Inside a robot's flip wrist, an air piston pushes this toothed rod 37.7 mm up to turn a pinion (module 2, 24 teeth) by 90°. All heights are below the rod's shoulder under the piston, with the piston down: the pinion's axis lies at 84.3 mm, 31 mm in front of the rod's; a lip seal for an 18 mm rod touches it from 15.8 to 20.8 mm; an 18 mm guide ends at 102.8 mm. The piston has a 10 mm bore, 6.3 mm deep, and an M6 screw. From behind, an 8 mm pin with 5° taper on each side enters 4 mm deep at 71.8 mm, or at 109.5 mm on the rod when the piston is up, and must press the rod toward its end stop while the load turns the pinion with 74 N m; 120 a year, lightly greased.

74 N m on a 24 mm pitch radius is 3.1 kN on teeth and pin, so the rod is 42CrMo4: turned, toothed, induction hardened and ground to 17.95 mm for guide and seal.

The pitch line lies 31 - 24 = 7 mm in front of the axis. The stroke is six tooth pitches; eleven gaps leave two spare at each end. At the root a tooth is about 15.5 mm wide and 5 mm thick, and bends at some 125 MPa with the load on the pitch line.

With the piston up, the seal reaches 58.5 mm below the shoulder. Teeth and lock seats start lower, so the seal only meets plain rod. A long taper at the upper end lets the rod enter the seal from below. Its lower end, at 146 mm, still stands 6 mm out of the guide at full lift.

The two lock seats are 8.8 mm wide and 5 mm deep. They lean 5° and sit 0.55 mm off the pin's axis, away from the stop, so that one flank wedges the rod against it.

The model, in build123d:

```python
"""Wrist rack."""

import math
from build123d import *

RIGHT = (1, 0, 0)
BACK = (0, 1, 0)
UP = (0, 0, 1)
DOWN = (0, 0, -1)
CUT = Mode.SUBTRACT
PITCH = {3: 0.5, 4: 0.7, 5: 0.8, 6: 1, 8: 1.25, 10: 1.5, 12: 1.75, 14: 2, 16: 2}  # ISO 261, coarse
LEAD_IN = 0.5
C_RANGE = (0, 90)
JAW_BACK = 20
C_MODULE, C_TEETH, C_BACKLASH, ROD_D, PLAY = 2, 24, 0.06, 18, 0.05
C_PINION_R = C_MODULE * C_TEETH / 2
C_STROKE = C_PINION_R * math.radians(C_RANGE[1])
PIVOT_Y, PIVOT_Z = -(C_PINION_R - C_MODULE + ROD_D / 2), -142.5
SPIGOT_L = 3
PISTON_L = 16
ROD_SPIGOT = (10, 6)
PISTON_CLEAR = 1.5  # at both ends: the tool plate meets its stops first
PISTON_Z = -SPIGOT_L - PISTON_CLEAR - C_STROKE - PISTON_L
ROD_THREAD, ROD_LEAD_IN = 14, (1.2, 4)  # the rod goes in from below, plain end first, so that no tooth passes the seal
ROD_END, ROD_GAPS = -204.5, range(-8, 3)
LOCK_Z = -130
LOCK_PIN = 8
LOCK_TAPER = 5
LOCK_THREAD = 10
LOCK_SEAT = (8.8, 5)


def outline(points):
    """A face inside corners (x, y) or (x, y, radius)."""
    edges, ends = [], []
    for k, corner in enumerate(points):
        at, radius = Vector(*corner[:2]), corner[2] if len(corner) > 2 else 0
        a, b = ((Vector(*points[j % len(points)][:2]) - at).normalized() for j in (k - 1, k + 1))
        half = math.acos(max(-1, min(1, a.dot(b)))) / 2
        reach = radius / math.tan(half)
        ends.append((at + a * reach, at + b * reach))
        if radius:
            edges.append(Edge.make_three_point_arc(ends[-1][0], at + (a + b).normalized() * (radius / math.sin(half) - radius), ends[-1][1]))
    edges += [Edge.make_line(p[1], q[0]) for p, q in zip(ends, ends[1:] + ends[:1]) if (q[0] - p[1]).length > 1e-6]
    face = Face(Wire(edges))
    return face if face.normal_at().Z > 0 else -face


def prism(axis, points, start, end, mode=Mode.ADD):
    """Extrudes an outline along X (corners y, z), Y (x, z) or Z (x, y)."""
    plane, way = {"X": (Plane.YZ, RIGHT), "Y": (Plane.XZ, BACK), "Z": (Plane.XY, UP)}[axis]
    extrude(Pos(Vector(way) * start) * plane.location * outline(points), amount=end - start, dir=way, mode=mode)


def turned(profile, at=Plane.XY, mode=Mode.ADD):
    """Revolves corners (radius, z) about the plane's z."""
    revolve(at.location * Plane.XZ.location * outline(profile), Axis(at.origin, at.z_dir), mode=mode)


def rounds(points, way, diameter, length, mode=Mode.ADD):
    with Locations(*[Plane(p, z_dir=way) for p in points]):
        Cylinder(diameter / 2, length, align=(Align.CENTER, Align.CENTER, Align.MIN), mode=mode)


def holes(points, way, diameter, depth):
    rounds(points, way, diameter, depth, CUT)


def tapped(points, way, size, depth, pitch=None):
    """Blind threads; the core hole runs four pitches deeper."""
    pitch = pitch or PITCH[size]
    holes(points, way, size, depth)
    holes(points, way, round(size - pitch, 1), depth + 4 * pitch)


def rack_gap(module, at, line, backlash):
    """Corners (along, depth) of one tooth gap; the teeth point toward less depth."""
    half = lambda depth: (math.pi * module / 2 + backlash) / 2 - depth * math.tan(math.radians(20))
    return [(at + s * half(d), line + d) for s, d in ((-1, -module), (-1, 1.25 * module), (1, 1.25 * module), (1, -module))]


def rod_profile():
    r, spigot, high, low = (ROD_D - PLAY) / 2, (ROD_SPIGOT[0] - PLAY) / 2, ROD_SPIGOT[1], ROD_END - PISTON_Z
    return [(0, low), (r - 1, low), (r, low + 1), (r, -ROD_LEAD_IN[1]), (r - ROD_LEAD_IN[0], 0), (spigot, 0), (spigot, high - LEAD_IN), (spigot - LEAD_IN, high), (0, high)]


def rod_gaps():
    return [PIVOT_Z - PISTON_Z + k * math.pi * C_MODULE for k in ROD_GAPS]


def lock_radius(y):
    """Of the pin as it stands engaged, so far behind the rack's axis."""
    return LOCK_PIN / 2 - (JAW_BACK - LOCK_THREAD + LEAD_IN - y) * math.tan(math.radians(LOCK_TAPER))


taper, (seat, deep), run_in = math.radians(LOCK_TAPER), LOCK_SEAT, 2
beside_pin = seat / 2 / math.cos(taper) - lock_radius(ROD_D / 2)
with BuildPart() as rack:
    turned(rod_profile())
    for z in rod_gaps():
        prism("X", [(y, along) for along, y in rack_gap(C_MODULE, z, PIVOT_Y + C_PINION_R, C_BACKLASH)], -ROD_D, ROD_D, CUT)
    tapped([(0, 0, ROD_SPIGOT[1])], DOWN, 6, ROD_THREAD)
    for lift, s in ((0, 1), (C_STROKE, -1)):  # the lock's seat for each end of the stroke
        way = Vector(0, -math.cos(taper), s * math.sin(taper))
        holes([Vector(0, ROD_D / 2, LOCK_Z - PISTON_Z - lift + s * beside_pin) - way * run_in], way, seat, deep + run_in)

result = rack.part
```
